We need the pin that cuts one round hole through 22 sheets of paper in a hand punch. Measure z along its axis from the underside of the lower guide.

Guides with 5.55 mm bores lie at z = 0 to 1.5 and z = 14.5 to 16. The die, a 5.6 mm hole in 2 mm sheet, has its face at z = -2.5. At rest the pin must leave the gap between clear.

A 4 mm rivet lying crosswise drives it both ways, from z = 12.36 at rest to z = 6.2. The rivet's centre runs 1.9 to 1.2 mm ahead of the pin's axis, drifting as it goes. It pushes with up to 700 N and pulls back with about 50 N. At the bottom of the stroke nothing may stand above z = 16.5.

The hole must measure 5.5 to 6.5 mm; keep the cutting force low. Life is 60,000 strokes, greased, in a dry office. Yearly need: 1,000,000.

The cutting edge has to stay sharp, so the pin is C45, hardened and then centreless ground to 5.52 mm. That runs in the guides with 0.03 mm of play and clears the die by 0.08.

A 70° V across the tip makes two points enter first, which spreads the cut over the stroke. With its 1.5 mm root radius it is 2.8 mm deep, so the root still ends 0.5 mm below the die face. The points stand at the sides, square to the rivet's fore-and-aft drag.

The rivet lies in a notch in the pin's front, 4.1 mm high and open forward so that it can drift. The notch's back is round and leaves a web of 1.7 mm. At rest the notch stops just short of the upper guide.

At 22 mm long, the pin rests with its tip 0.3 mm inside the lower guide, and at full stroke its top is still level with the upper one.

Header and surface broaches shape it before hardening.

The part in CadQuery (millimetres):

```python
"""Punch pin. z = 0 at its tip, which at rest lies 0.3 above the lower guide's underside; the front is -y.

FLOOR_Z (that underside), TIP_Z and DRIVE_UP are heights from the lever's pivot.
"""

from math import radians, sin, tan
import cadquery as cq

GUIDE_D = 5.55
PIN_D = GUIDE_D - 0.03  # cuts the filing hole of ISO 838, 6 +-0.5
PAPER_SLOT = 2.5  # takes 22 sheets
PIVOT_H = 11.5  # above the table
CRANK = 8.6  # pivot rivet to drive rivet
CRANK_RISE = 23
DRIVE_UP = CRANK * sin(radians(CRANK_RISE))
RIVET_D = 4
FLOOR_Z = PAPER_SLOT - PIVOT_H
PIN_L, PIN_CHAMFER = 22, 0.3
TIP_Z = FLOOR_Z + 0.3  # at rest
GROOVE_ANGLE, GROOVE_R = 70, 1.5
GROOVE_APEX = PIN_D / 2 / tan(radians(GROOVE_ANGLE / 2))
NOTCH_H, NOTCH_WEB = RIVET_D + 0.1, 1.7
NOTCH_Y, NOTCH_Z = (PIN_D - NOTCH_H) / 2 - NOTCH_WEB, DRIVE_UP - TIP_Z  # centre of its round back

pin = (
    cq.Workplane("XY")
    .cylinder(PIN_L, PIN_D / 2, centered=(True, True, False))
    .edges(">Z")
    .chamfer(PIN_CHAMFER)
)

# V across the tip: two points enter first, at the sides, where the rivet doesn't drag the pin
groove = (
    cq.Workplane("XZ")
    .polyline([(-PIN_D, -GROOVE_APEX), (PIN_D, -GROOVE_APEX), (0, GROOVE_APEX)])
    .close()
    .extrude(PIN_D, both=True)
    .edges(">Z")
    .fillet(GROOVE_R)
)

# the drive rivet wanders along this notch
notch = (
    cq.Workplane("YZ")
    .center(NOTCH_Y - PIN_D / 2, NOTCH_Z)
    .slot2D(PIN_D + NOTCH_H, NOTCH_H)
    .extrude(PIN_D, both=True)
)

result = pin.cut(groove).cut(notch)
```
